- Clamps the thrust disc of a levitated rotor against its shaft; also serves as the lower balancing plane and speed mark.
- Shaft: M10 × 1 thread, 9.5 long. The disc's flat face bears on the nut's upper end.
- Around it: a fixed 23 mm bore.
- Below: a pick-up coil at radius 8, its end 9.3 mm under the disc's face. It needs a mark passing at least once a turn.
- Balancing: M2.5 × 4 screws, put in from below through a 4 mm opening at radius 7.5.
- Locking: vacuum epoxy, in the nut's thread and on the balance screws.
- Speed 58,800 rpm; the thrust magnet can pull up to 800 N on the nut.
- Fore-vacuum; 1,000 a year.

One turned ring does three jobs. It is 20 across, 1.5 clear of the bore around it, and 8 high, which leaves 1.3 to the pick-up.

A 3 × 3 slot runs right across the lower face. The spanner drives in it, and one of its ends passes the pick-up at every half turn. Being symmetrical, it adds no imbalance.

Six M2.5 threads on a 15 circle take the balance screws, in line with the opening below. They are turned 30° from the slot and so clear it by 1 mm. With 6 of thread and a short run-out they stay blind, and the face against the disc stays whole.

I use 42CrMo4. Above the slot 5 mm of full thread remain, and 800 N is little for that. Spinning adds about 7850 · 62² = 30 MPa. The nut is turned true to its thread and nickel-plated against rust. Epoxy must lock both the nut and the balance screws: the screws end short of the floor of their holes, so nothing else keeps them from working loose.

The part in build123d (millimetres):

```python
"""Shaft nut. Turned true to its thread. The slot takes the spanner and marks each half turn; the holes take balance screws.
z = 0 is the lower face; the disc bears on the upper one, at z = 8."""

from build123d import *

PITCH = {2.5: 0.45, 3: 0.5, 4: 0.7, 5: 0.8, 8: 1.25}  # metric coarse threads
TAP = {"cooler": 7, "port": 9.5, "casing": 10, "column": 7.5, "block": 12.5, "cover": 9.5,  # thread depths
       "upper retainer": 6.5, "lower retainer": 4.5, "board": 6.5, "rotor": 11, "balance": 6}
NUT_D = 10
NUT_OUT, NUT_H, NUT_SLOT, NUT_TRIM = 20, 8, 3, PolarLocations(15 / 2, 6, 30)
UP = (Align.CENTER, Align.CENTER, Align.MIN)


def on(face, pattern):
    return [face.location * place for place in pattern]


def above(pattern, z):
    return on(Plane.XY.offset(z), pattern)


def below(pattern, z=0):
    return [place * Rot(180, 0, 0) for place in above(pattern, z)]


def tapped(size, depth):
    Hole(size / 2, depth)
    Hole((size - PITCH[size]) / 2, depth + 2 * PITCH[size])


with BuildPart() as nut:
    Cylinder(NUT_OUT / 2, NUT_H, align=UP)
    Hole(NUT_D / 2)
    Box(2 * NUT_OUT, NUT_SLOT, NUT_SLOT, align=UP, mode=Mode.SUBTRACT)
    with Locations(below(NUT_TRIM)):
        tapped(2.5, TAP["balance"])

result = nut.part
```
